Per year, 400 gears are needed to drive the innermost shaft of a robot's forearm. Measured rearward from the front face of its 14 mm wide mating pinion (37 teeth, module 2, 20°, 86 mm away), a 25 mm outer shaft ends at 6 mm. That end is centred by a 25 x 37 x 7 mm bearing standing from -0.5 to 6.5 mm, whose outer ring this part holds. The 12 mm inner shaft runs on, with a 4 x 4 x 8 mm key from 8.5 to 16.5 mm, to a 12 x 28 x 8 mm bearing starting at 18 mm. A 150 N preload must pass between the two bearings. Peak torque is 6 N m, top speed 4,380 rpm, in grease.

Besides driving, this gear is the link between two bearings, and that shapes its section. At 86 mm it needs 49 teeth. They are 12 mm wide and start 1 mm behind the pinion's face.

The front has a 36.99 mm seat, 5.5 mm deep, for the larger bearing's outer ring. Behind it a 33 mm relief, 1 mm deep, keeps the floor off the inner ring and the outer shaft's end.

A 24 mm hub runs 5 mm beyond the teeth to the rear bearing and tapers to 17 mm, so it presses on that inner ring alone. This is the preload's path.

The 12.03 mm bore slips over the shaft in retaining compound, as pressing would load the balls. The gear is turned, hobbed and case-hardened 16MnCr5, with bore, bearing seat and one face ground after the quench, which would otherwise upset the seat's 0.01 mm of interference.

The part in build123d (millimetres):

```python
"""J6 gear, for the forearm's innermost shaft. z runs rearward from the gear's front face, which lies 1 mm behind the pinion's."""

from dataclasses import dataclass
from math import acos, cos, degrees, dist, pi, radians, sin, tan
from build123d import *

def polar(r, angle, at=(0, 0)):
    return at[0] + r * cos(radians(angle)), at[1] + r * sin(radians(angle))


RING_PRESS = 0.01  # interference of a bearing ring
HUB_SLIP = 0.03  # play of a keyed hub that is pushed on by hand and set in retaining compound
ADD = Mode.ADD
CUT = Mode.SUBTRACT
WAY = {"X": Vector(1, 0, 0), "Y": Vector(0, 1, 0), "Z": Vector(0, 0, 1)}
KEYS = {12: (4, 4, 2.5, 1.8), 16: (5, 5, 3, 2.3), 24: (8, 7, 4, 3.3), 25: (5, 3, 1.9, 1.2), 35: (10, 8, 5, 3.3), 40: (5, 3, 1.9, 1.2)}


def spot(axis, h, at=(0, 0)):
    """The point at h along an axis; at gives the other two coordinates in the order x, y, z."""
    return Vector({"X": (h, *at), "Y": (at[0], h, at[1]), "Z": (*at, h)}[axis])


def seat(axis, h, at=(0, 0), way=1, turn=0):
    """Stands a piece that is drawn along z on that point."""
    return Plane(spot(axis, h, at), spot(axis, 0, polar(1, turn)), WAY[axis] * way).location


def rect(u0, u1, v0, v1):
    return [(u0, v0), (u1, v0), (u1, v1), (u0, v1)]


def push(axis, sketch, a, b, mode=ADD):
    extrude(seat(axis, min(a, b), way=-1 if axis == "Y" else 1) * sketch, abs(b - a), dir=WAY[axis], mode=mode)


def prism(axis, points, a, b, r=0, mode=ADD):
    with BuildSketch() as outline:
        Polygon(*points, align=None)
        if r:
            fillet(outline.vertices(), r)
    push(axis, outline.sketch, a, b, mode)


def spun(axis, profile, at=(0, 0), r=0, mode=ADD):
    """Revolves a half section of (radius, place along the axis), its corners rounded by r."""
    with BuildSketch(Plane(spot(axis, 0, at), spot(axis, 0, (1, 0)), spot(axis, 0, (1, 0)).cross(WAY[axis]))) as section:
        Polygon(*profile, align=None)
        if r:
            fillet([v for v in section.vertices() if v.X > r], r)
    revolve(section.sketch, Axis(spot(axis, 0, at), WAY[axis]), mode=mode)


def stepped(outside, inside=0, edge=0.5):
    """Half section of a turned piece. Each side reads place, diameter, place ... (a pair of diameters is a cone); outer corners and mouths get a lead-in chamfer."""
    def side(row):
        ends = [(d if isinstance(d, tuple) else (d, d), (a, b)) for a, d, b in zip(row[::2], row[1::2], row[2::2])]
        return list(dict.fromkeys((d / 2, h) for ds, hs in ends for d, h in zip(ds, hs)))

    corners = side(outside) + side(inside if isinstance(inside, tuple) else (outside[0], inside, outside[-1]))[::-1]
    profile = []
    for p, q, s in zip(corners[-1:] + corners, corners, corners[1:] + corners):
        back, on = dist(p, q), dist(q, s)
        square = ((q[0] - p[0]) * (s[1] - q[1]) - (q[1] - p[1]) * (s[0] - q[0])) / back / on > 0.99
        if edge and square and q[0] and min(back, on) > 2.2 * edge and (q in side(outside) or q[1] in (outside[0], outside[-1])):
            profile += [tuple(u + (v - u) * edge / far for u, v in zip(q, to)) for to, far in ((p, back), (s, on))]
        else:
            profile.append(q)
    return profile


def drill(bores):
    def cutter(hole, d, depth):
        return Solid.make_cylinder(d / 2, depth, Plane(hole.at, z_dir=hole.along))

    for cutters in ([cutter(h, h.d, h.depth) for h in bores if h.kind != "flat"],
                    [cutter(h, h.d, h.depth) for h in bores if h.kind == "flat"],
                    [cutter(h, *h.core) for h in bores if h.kind == "tap" and not h.through]):
        if cutters:
            add(cutters, mode=CUT)


def hub_keyway(shaft, a, b, axis="Z"):
    width, _, _, depth = KEYS[shaft]
    prism(axis, rect(0, shaft / 2 + depth, -width / 2, width / 2), a, b, mode=CUT)


BACKLASH = 0.12


def half_gap(module, teeth, r):
    """Half the angle of a tooth gap at radius r."""
    pitch, angle = module * teeth / 2, radians(20)
    roll = acos(min(1, pitch * cos(angle) / r))
    return pi / 2 / teeth + BACKLASH / 2 / pitch - (tan(angle) - angle) + tan(roll) - roll


def cut_teeth(module, teeth, a, b):
    """Spur teeth about z, with a tooth on +x."""
    pitch = module * teeth / 2
    root, tip = pitch - 1.25 * module, pitch + 1.05 * module
    start = max(root, pitch * cos(radians(20)))
    flank = [polar(r, degrees(half_gap(module, teeth, r))) for r in (root, start, (start + tip) / 2, tip)]
    other = [(x, -y) for x, y in flank]
    with BuildSketch() as gap:
        with BuildLine():
            Polyline(*dict.fromkeys([flank[1], flank[0], other[0], other[1]]))
            ThreePointArc(*other[1:])
            Polyline(other[3], (tip + module, 0), flank[3])
            ThreePointArc(*flank[1:])
        make_face()
    push("Z", Sketch([Rot(0, 0, 360 * (k + 0.5) / teeth) * gap.face() for k in range(teeth)]), a, b, CUT)


@dataclass
class Spur:
    module: float
    teeth: int
    face: tuple
    profile: list
    shaft: int = 0
    bores: tuple = ()


WRIST_MODULE = 2


def tip_d(teeth, module=WRIST_MODULE):
    return module * (teeth + 2)


J6_GEAR = Spur(WRIST_MODULE, 49, (0, 12), stepped((0, tip_d(49), 12, 24, 16, (24, 17), 17), (0, 37 - RING_PRESS, 5.5, 33, 6.5, 12 + HUB_SLIP, 17)), 12)
gear = J6_GEAR

with BuildPart() as piece:
    spun("Z", gear.profile)
    cut_teeth(gear.module, gear.teeth, *gear.face)
    if gear.shaft:
        hub_keyway(gear.shaft, min(h for _, h in gear.profile), max(h for _, h in gear.profile))
    drill(gear.bores)

result = piece.part
```
